Close the open top of a spraying drone's nylon body, so that it resists the twist of four arms (111 N m each) and carries a 21 kg tank.

Datum: body centre, y rearward, z from the ground. The rim is 276 mm wide along the sides and 316 over the hinge corners (343 with the covers that stand there), from y −157 (corners −185) to 290. It lies at z 383.5 as far as y −96, climbs to 415 at y 66 and 443.5 at y 96, then runs level.

Passing through:
- tank, 210 x 242, centred, its corners cut at 45° by 25 mm in front and 18 behind
- battery, 170 x 104, at y 188
- battery socket, 16 x 32, at (106, 212), screws 24 either side
- lead at (−48, 262)
- cover screws, M3, at (±66, 274)
- driver for leg screws at (±113, 249) and (−100, 209)

Hinge tabs at (±121.4, ±136.5) have an M3 thread, and an M4 11 mm either side, square to arms 38° off the cross axis.

Hosed daily; 1,500 yearly.

The plate has to turn two open channels into boxes, so it must be stiff in its own plane and joined all along the rim. I take 2.5 mm aluminium 5052-H32, which bends well and stands the wet. A laser-cut blank is formed, trimmed and pierced in a press, because the sheet follows the rim through three bends.

The tank window is 214 x 245 mm and leaves a 31 mm strip over each side rail. A 10 mm web parts it from the battery's opening. Adhesive carries the shear along the rim, helped by 20 countersunk screws whose heads leave the top flat for tank and covers. Small ears take the four screws that sit at the rails' outer edge.

At each hinge two 4.3 mm holes tie the plate to the tab, and a 3.4 mm hole between them passes a cover screw. Three 11 mm holes let a driver reach the leg screws.

The model, in build123d:

```python
"""Top plate. Bedded in polyurethane adhesive and screwed down, it closes the frame to a box, roofs the rails and ties the four hinge pads together."""

import math
from build123d import *

CORNERS = [(1, -1), (-1, -1), (1, 1), (-1, 1)]  # front left, front right, rear left, rear right
ROOT_X, ROOT_Y = 145, 155  # where an arm's axis leaves the face of its hinge root
ARM_ANGLE = 38
FRONT_Z, REAR_Z = 357, 417  # the rear arms fold over the front ones


def slope(degrees):
    return math.tan(math.radians(degrees))


def polar(radius, degrees):
    return radius * math.cos(math.radians(degrees)), radius * math.sin(math.radians(degrees))


def at_root(out, side, fore=1):
    """A point of the plan on the left side: so far out along the rear (fore = -1: front) arm, and so far toward its hinge pin."""
    c, s = polar(1, ARM_ANGLE)
    return ROOT_X + out * c + side * s, fore * (ROOT_Y + out * s - side * c)


def left_and_right(half):
    """An outline, or a list of places, from its left half."""
    return [*half, *[(-p[0], *p[1:]) for p in reversed(half)]]


ROOT_HALF = 26
TAB_SCREW = 30
TAB_TIES = 11
WALL = 3.5
RAIL_X = 138
FLARE_Y = 100
TAIL_Y = 290
PAD_FROM = -34
FRONT_FLOOR, REAR_FLOOR = FRONT_Z - 31, REAR_Z - 31
RIM_UP, PLATE_T = ROOT_HALF + 0.5, 2.5  # the top plate lies on the rim, and the covers and the tank on the plate
FRONT_RIM, REAR_RIM = FRONT_Z + RIM_UP, REAR_Z + RIM_UP
REAR_SEAT = REAR_RIM + PLATE_T
RAIL_END = 96
RAIL_SLOPE = 11
RAMP_Y = 66
NOSE_BREAK = -185
RAMP_Z = FRONT_RIM + (RAIL_END + RAMP_Y) * slope(RAIL_SLOPE)
RIM_LINE = [(NOSE_BREAK, FRONT_RIM, 0), (-RAIL_END, FRONT_RIM, 2 * PLATE_T), (RAMP_Y, RAMP_Z, 2 * PLATE_T), (RAIL_END, REAR_RIM, PLATE_T), (400, REAR_RIM, 0)]  # y, z and the bend's radius
TAIL_PLAN = [(125, 253, 8), (80, TAIL_Y, 8)]
WELL_X, WELL_FRONT, WELL_REAR = 89, 132.5, 243
BATTERY_BAY = left_and_right([(WELL_X, WELL_FRONT, 5), (WELL_X, WELL_REAR, 5)])
BULKHEAD_Y = -154
RAIL_SCREW_X = RAIL_X + 2.5
PLATE_POSTS = [(0, -128), *left_and_right([(40, -152), (119.5, 190), (100, 266.5), (25, 284.5), (30, 248.5)])]  # screws of the top plate
PLATE_LUGS = [(0, 126.5), *left_and_right([(97.5, -112.5), (98, 119), (RAIL_SCREW_X, -70), (RAIL_SCREW_X, 54)])]  # and those whose bosses hang from the rim
TANK_WINDOW = left_and_right([(81, -122.5, 3), (107, -96.5, 3), (107, 103.5, 3), (88, 122.5, 3)])  # in the top plate
PLATE_EAR = [(-3, -10, 0), (5, -4, 4), (5, 4, 4), (-3, 10, 0)]  # round a screw on the rail
GROMMET_HOLE = 12
WING = at_root(0, 53)
TAIL_POSTS = left_and_right([(66, 274, REAR_RIM)])
SOCKET_AT = (106, 212)
SOCKET_SCREWS = 24
FOOT_D = 32
SKID_X = 157
LEG_TILT, LEG_TURN, SKID_LEAN = 22, (28, 18), 0.19  # off the vertical; front and rear leg's heading off the long axis; x lost for each mm of height
SKID_LINE = [(-271, 87), (-234, FOOT_D / 2), (-114, FOOT_D / 2), (-43, 105), (106, 105), (184, FOOT_D / 2), (306, FOOT_D / 2), (349, 75)]  # y, z
LEG_SCREWS = 21
TAIL_GROMMET = (-48, 262)
UP = (0, 0, 1)


def sides_of(outline):
    return [(Vector(b[:2]) - Vector(a[:2])).normalized() for a, b in zip(outline, [*outline[1:], outline[0]])]


def inset(outline, inward):
    """A counter-clockwise outline of (x, y, radius) corners with its edges moved inward (one size, or one for each edge)."""
    inward = inward if isinstance(inward, list) else [inward] * len(outline)
    ways, corners = sides_of(outline), []
    for k, (x, y, radius) in enumerate(outline):
        bend = ways[k - 1].cross(ways[k]).Z
        tip = Vector(x, y) + (ways[k] * inward[k - 1] - ways[k - 1] * inward[k]) / bend
        corners.append((tip.X, tip.Y, radius and max(radius - math.copysign(1, bend) * min(inward[k - 1], inward[k]), 0.6)))
    return corners


def plan(outline, z=0.0, inward=0.0):
    """The face of such an outline at height z."""
    ways, turns = sides_of(outline), []
    for k, (x, y, radius) in enumerate(inset(outline, inward)):
        a, b, tip = ways[k - 1], ways[k], Vector(x, y, z)
        half = math.radians(a.get_angle(b)) / 2
        reach = radius * math.tan(half)
        turns.append((tip - a * reach, tip + (b - a).normalized() * radius * (1 / math.cos(half) - 1), tip + b * reach) if radius else (tip,))
    edges = []
    for here, after in zip(turns, [*turns[1:], turns[0]]):
        edges += [Edge.make_three_point_arc(*here)] if len(here) > 1 else []
        edges.append(Edge.make_line(here[-1], after[0]))
    return Face(Wire(edges))


def oblong(x0, x1, y0, y1, radius=0):
    return [(x0, y0, radius), (x1, y0, radius), (x1, y1, radius), (x0, y1, radius)]


def over_rim(lift=0.0, width=600):
    """All that lies over the frame's rim behind the nose, or over a sheet of that thickness on it."""
    outline = [*RIM_LINE, (RIM_LINE[-1][0], 700, 0), (NOSE_BREAK, 700, 0)]
    return Solid.extrude(Plane.YZ.offset(-width / 2) * plan(outline, 0, [lift] * (len(RIM_LINE) - 1) + [0] * 3), (width, 0, 0))


def peg(at, along, d, length, draft=0.0):
    """A round boss, pin or hole that has the diameter d where it starts and narrows by the draft."""
    place = Plane(at, z_dir=along)
    return Solid.make_cone(d / 2, d / 2 - length * slope(draft), length, place) if draft else Solid.make_cylinder(d / 2, length, place)


def drill(holes):
    """Cuts holes (mouth, way, diameter, depth[, "tap" or "ream"]) through the piece in hand."""
    add([peg(at, along, d, depth) for at, along, d, depth, *_ in holes], mode=Mode.SUBTRACT)


ARMS = [Location((sx * ROOT_X, sy * ROOT_Y, REAR_Z if sy > 0 else FRONT_Z), (0, 0, sy * (90 - sx * (90 - ARM_ANGLE)))) for sx, sy in CORNERS]
KNEES = [Vector(SKID_X - (z - FOOT_D / 2) * SKID_LEAN, y, z) for y, z in SKID_LINE]


def leg_place(side, fore, z):
    """On a leg's axis at height z, turned so that the leg leans toward +x on its way down."""
    knee, turn = (KNEES[0], LEG_TURN[0] - 90) if fore < 0 else (KNEES[-1], 90 - LEG_TURN[1])
    dx, dy = polar((z - knee.Z) * slope(LEG_TILT), turn)
    return Pos(side * (knee.X - dx), knee.Y - dy, z) * Rot(0, 0, 90 - side * (90 - turn))


LEGS = [leg_place(sx, sy, REAR_FLOOR if sy > 0 else FRONT_FLOOR) for sx, sy in CORNERS]


def point(place, *xyz):
    return (place * Pos(*xyz)).position


TAB_POSTS = [tuple(point(arm, -TAB_SCREW, 0, RIM_UP + PLATE_T)) for arm in ARMS]
TIE_SCREWS = [tuple(point(arm, -TAB_SCREW, y, RIM_UP + PLATE_T)) for arm in ARMS for y in (-TAB_TIES, TAB_TIES)]


def bulkhead_face(ahead):
    """The left half of a line so far ahead of the bulkhead's wet face, which turns aslant to stay the end of the front pad."""
    side = PAD_FROM - ahead
    out = (at_root(0, side, -1)[1] - BULKHEAD_Y + ahead) / polar(1, ARM_ANGLE)[1]
    return [(*at_root(out, side, -1), 0), (*at_root(0, side, -1), 0)]


def height_on(line, y):
    (y0, z0, *_), (y1, z1, *_) = next(pair for pair in zip(line, line[1:]) if y <= pair[1][0])
    return z0 + (z1 - z0) * (y - y0) / (y1 - y0)


def on_rim(x, y):
    """A place on the rim, square to it."""
    return Pos(x, y, height_on(RIM_LINE, y)) * Rot(RAIL_SLOPE if abs(y) < RAIL_END else 0, 0, 0)


PLATE_SCREWS = [on_rim(x, y) for x, y in PLATE_POSTS + PLATE_LUGS]
EAR_SCREWS = [place for place in PLATE_SCREWS if abs(place.position.X) > RAIL_X]
WING_ROOT = RAIL_X + (WING[1] - FLARE_Y) / slope(ARM_ANGLE)  # where the covers' wings meet the frame's flare
PLATE_PLAN = left_and_right([
    *bulkhead_face(WALL), (at_root(0, PAD_FROM)[0], bulkhead_face(WALL)[1][1], 0), (*at_root(0, PAD_FROM, -1), 0), (WING[0], -WING[1], 6), (WING_ROOT, -WING[1], 3), (RAIL_X, -FLARE_Y, 3),
    (RAIL_X, FLARE_Y, 3), (WING_ROOT, WING[1], 3), (*WING, 6), (*at_root(0, PAD_FROM), 4), *TAIL_PLAN])
PLATE_EARS = [Location((at.X, at.Y, FRONT_RIM), (0, 0, 0 if at.X > 0 else 180)) for place in EAR_SCREWS for at in [point(place, 0, 0, PLATE_T / 2)]]
PLATE_WINDOWS = [TANK_WINDOW, BATTERY_BAY, oblong(SOCKET_AT[0] - 8.2, SOCKET_AT[0] + 8.2, SOCKET_AT[1] - 16.2, SOCKET_AT[1] + 16.2, 3)]
SOCKET_PILOTS = [(SOCKET_AT[0], SOCKET_AT[1] + y, 2.4) for y in (-SOCKET_SCREWS, SOCKET_SCREWS)]
LEG_ACCESS = [(at.X, at.Y, 11) for leg, x in ((LEGS[2], LEG_SCREWS), (LEGS[3], LEG_SCREWS), (LEGS[3], -LEG_SCREWS)) for at in [point(leg, x, 0, 0)]]  # the fourth lies under the socket
PLATE_HOLES = [*[(x, y, 3.4) for x, y, _ in TAB_POSTS + TAIL_POSTS], *[(x, y, 4.3) for x, y, _ in TIE_SCREWS], *LEG_ACCESS, (*TAIL_GROMMET, GROMMET_HOLE)]
PLATE_SINK = (3.2, 5.9)  # hole and countersink

hole, sink = PLATE_SINK
with BuildPart() as plate:
    extrude(plan(PLATE_PLAN, FRONT_RIM), REAR_SEAT - FRONT_RIM, dir=UP)
    with Locations(*PLATE_EARS):
        add(Solid.extrude(plan(PLATE_EAR), (0, 0, REAR_SEAT - FRONT_RIM)))
    for window in PLATE_WINDOWS:
        extrude(plan(window, FRONT_RIM), REAR_SEAT - FRONT_RIM, dir=UP, mode=Mode.SUBTRACT)
    add(over_rim(), mode=Mode.INTERSECT)
    add(over_rim(PLATE_T), mode=Mode.SUBTRACT)
    drill([((x, y, FRONT_RIM), UP, d, REAR_SEAT - FRONT_RIM) for x, y, d in PLATE_HOLES + SOCKET_PILOTS])
    with Locations(*[place * Pos(0, 0, PLATE_T) for place in PLATE_SCREWS]):
        CounterSinkHole(hole / 2, sink / 2, PLATE_T + 0.1, 90)

result = plate.part
```
